Cable bundles on a robot and its stand need fixed points, five per machine, all served by one part.

Datum: the mounting face, and on it the midpoint between two M6 threads 36 mm apart.

- The bundle crosses the line of the screws at a right angle. Its centre is 52 mm above the face, so that it clears fittings below.
- One side of the bundle rests against a plane 40 mm from the midpoint, along the line of the screws. Bundles are 18 to 38 mm thick.
- Ordinary cable ties hold it, and they must not slide.
- Load: a person's tug of 200 N on the bundle.
- Both screws are reached from above with a hexagon key, before the bundle is laid.
- Some places are hosed down.

Make 2,500 a year.

An angle from a 20 x 6 mm strip of S235 gives foot and upright in one piece: laser-cut, bent once, drilled and zinc plated. One shape for all five places keeps the batch large.

The foot runs from 28 mm behind the midpoint to the upright, whose inner face is at 40 mm. Both 6.6 mm holes are clear of the 6 mm bend, so the screw heads lie flat. The upright is 70 mm high.

Two slots, each 6 mm high and 8 mm wide, sit one above the other, 8 mm below and above the bundle's centre line. A tie goes through both and round the bundle, and cannot slide up or down. They leave 6 mm of steel on each side.

A tug of 200 N away from the upright, 52 mm up, bends the foot at its screw hole with 200 x 52 / 80 = 130 MPa, under what S235 bears.

The part in CadQuery (millimetres):

```python
"""Cable bracket."""

import cadquery as cq

CLEAR = {3: 3.4, 4: 4.5, 5: 5.5, 6: 6.6, 8: 9, 10: 11, 12: 13.5, 14: 15.5, 16: 17.5, 20: 22, 24: 26}

BRACKET_PITCH = 36  # the two screws of a cable bracket

STRIP, STRIP_THICK, STRIP_BEND, STRIP_HEEL, STRIP_LEG = 20, 6, 6, -28, 40  # cable brackets
SHORT_LEG = 70
TIE_DOWN = 18
TIE_SLOT = (6, 8)
TIE_PITCH = 16

high = SHORT_LEG
outer = STRIP_LEG + STRIP_THICK

tie_slots = (
    cq.Workplane("YZ", origin=(STRIP_LEG, 0, high - TIE_DOWN))
    .rarray(1, TIE_PITCH, 1, 2)
    .rect(TIE_SLOT[1], TIE_SLOT[0])
    .extrude(STRIP_THICK)
)

screw_holes = (
    cq.Workplane("XY")
    .rarray(BRACKET_PITCH, 1, 2, 1)
    .circle(CLEAR[6] / 2)
    .extrude(STRIP_THICK)
)

bracket = (
    cq.Workplane("XZ")
    .polyline([
        (STRIP_HEEL, 0),
        (outer, 0),
        (outer, high),
        (STRIP_LEG, high),
        (STRIP_LEG, STRIP_THICK),
        (STRIP_HEEL, STRIP_THICK),
    ])
    .close()
    .extrude(STRIP / 2, both=True)
    .edges(cq.selectors.NearestToPointSelector((outer, 0, 0)))
    .fillet(STRIP_BEND + STRIP_THICK)
    .edges(cq.selectors.NearestToPointSelector((STRIP_LEG, 0, STRIP_THICK)))
    .fillet(STRIP_BEND)
    .cut(tie_slots)
    .cut(screw_holes)
)

result = bracket
```
